- Floor of a vacuum coater's cabinet. It carries a vane pump, an instrument rack and a control panel.
- Datum: the cabinet's middle, x to the right, y to the back; sizes in mm.
- It lies on welded tubes 40 wide: two along y at x ±430, two along x at y -100 and 60. The outer two have M5 threads at y -240, 0 and 240, each up to 0.8 out of place.
- It comes in from the side, between posts 580 apart (y ±290). Covers stand at x ±450.
- Pump: 30 kg, on four M8 studs at x -222.5 and -57.5, y 92 and 268, with nuts below.
- M5 screws from above: rack (32 kg) at x 128 and 396, y -240 and 100; panel at x -355 and 25, y -29.
- Cables are tied down at (100, 28), (-150, 24), (-335, 250) and (45, 186).
- Dry room; 30 a year.

The floor has to carry 30 kg beyond its last tube, and still pass between the posts. It is a flat S235 sheet, 890 x 576 x 3, cut by laser. The depth of 576 leaves 2 at each post.

The pump decides the thickness. Its feet stand 12 and 188 behind the tube's edge at y 80, with 146 N on each pair. If only the strip of 165 between the feet carried them, it would see 146 x (12 + 188) / (165 x 3² / 6) = 118 MPa, half of what S235 bears.

The six frame holes are 6.6 for M5 screws, which takes up the welded frame's 0.8.

Three millimetres hold fewer than four turns of an M5 thread. So rack and panel get six 7 mm holes for rivet nuts, countersunk to 9 so that their feet stand flat.

At each cable tie, two slots of 7 x 3 leave a bridge 7 wide, so no clip has to be fixed.

CAD program (build123d, mm):

```python
"""Cabinet floor."""

from build123d import *

UP = (0, 0, 1)
RIGHT = (1, 0, 0)
BACK = (0, 1, 0)
CUT = Mode.SUBTRACT
SIDES = (-1, 1)
CLEAR = {3: 3.4, 4: 4.5, 5: 5.5, 6: 6.6, 8: 9}
RIVET_HOLE = 7
RIVET_HEAD = 9
CAB_X, CAB_Y = 450, 330  # half the frame's width and depth
TUBE = 40
TUBE_WALL = 3
POST_X = CAB_X - TUBE / 2
DECK_IN = 5
FLOOR_T = 3
PLATE_SCREW_YS = (-240, 0, 240)
CY = 110
LEG_Y = 138
VANE_X = -180
VANE_Y = 180
VANE_W = 144
VANE_FEET = (165, VANE_W + 32, 40, 0)
BOARD_X = -165
BOARD_T = 3
BOARD_HOLES = 380
BOARD_Y = CY - LEG_Y - TUBE / 2 - BOARD_T  # its front face
RACK_X = 262
RACK_Y = -70
RACK_FEET = (268, 340)
FLOOR_TIES = [(100, 28, 90), (-150, 24, 0), (-335, 250, 90), (45, 186, 100)]  # x, y, heading


def at(point, z=UP, x=None):
    """A place whose z axis points along z."""
    return Location(Plane(origin=point, z_dir=z, x_dir=x or (BACK if abs(Vector(z).X) > 0.99 else RIGHT)))


def grid(w, h, x=0, y=0):
    return [(x + a * w / 2, y + b * h / 2) for a in SIDES for b in SIDES]


def boss(d, z0, z1, points=((0, 0),), mode=Mode.ADD):
    with Locations(*[(x, y, (z0 + z1) / 2) for x, y in points]):
        Cylinder(d / 2, abs(z1 - z0), mode=mode)


def holes(d, z0, z1, points=((0, 0),)):
    boss(d, z0, z1, points, CUT)


def slab(w, h, r, z0, z1, points=((0, 0),), mode=Mode.ADD, plane=Plane.XY):
    with BuildSketch(plane.offset(z0)) as outline:
        with Locations(*points):
            RectangleRounded(w, h, r) if r else Rectangle(w, h)
    extrude(outline.sketch, z1 - z0, mode=mode)


def turned(profile, place=Location(), mode=Mode.ADD):
    """Revolves (radius, z) corners about the z axis of place."""
    with BuildSketch(Plane(place * Plane.XZ.location)) as section:
        Polygon(*profile, align=None)
    revolve(section.sketch, Axis.Z.located(place), mode=mode)


def tie_bridge(x, y, t, heading=0):
    """Two slots that leave a bridge in a sheet for a cable tie."""
    slab(7, 3, 1, 0, t, [(0, 5 * s) for s in SIDES], CUT, Plane(Pos(x, y) * Rot(0, 0, heading)))


def rivet_seat(mouth, out):
    r, head = RIVET_HOLE / 2, RIVET_HEAD / 2
    turned([(0, 0), (head, 0), (r, r - head), (r, -TUBE_WALL), (0, -TUBE_WALL)], at(mouth, out), CUT)


PLATE_SCREWS = [(s * POST_X, y) for s in SIDES for y in PLATE_SCREW_YS]
BOARD_FEET = [(BOARD_X + s * BOARD_HOLES / 2, BOARD_Y + 22) for s in SIDES]
FLOOR_NUTS = grid(*RACK_FEET, RACK_X, RACK_Y) + BOARD_FEET

with BuildPart() as floor:
    slab(2 * (CAB_X - DECK_IN), 2 * (CAB_Y - TUBE - 2), 4, 0, FLOOR_T)
    holes(CLEAR[6], 0, FLOOR_T, PLATE_SCREWS)  # wide, for the welded frame's tolerance
    holes(CLEAR[8], 0, FLOOR_T, [(VANE_X + x, VANE_Y + y) for x, y in grid(*VANE_FEET)])
    for x, y in FLOOR_NUTS:
        rivet_seat((x, y, FLOOR_T), UP)
    for x, y, heading in FLOOR_TIES:
        tie_bridge(x, y, FLOOR_T, heading)

result = floor.part
```
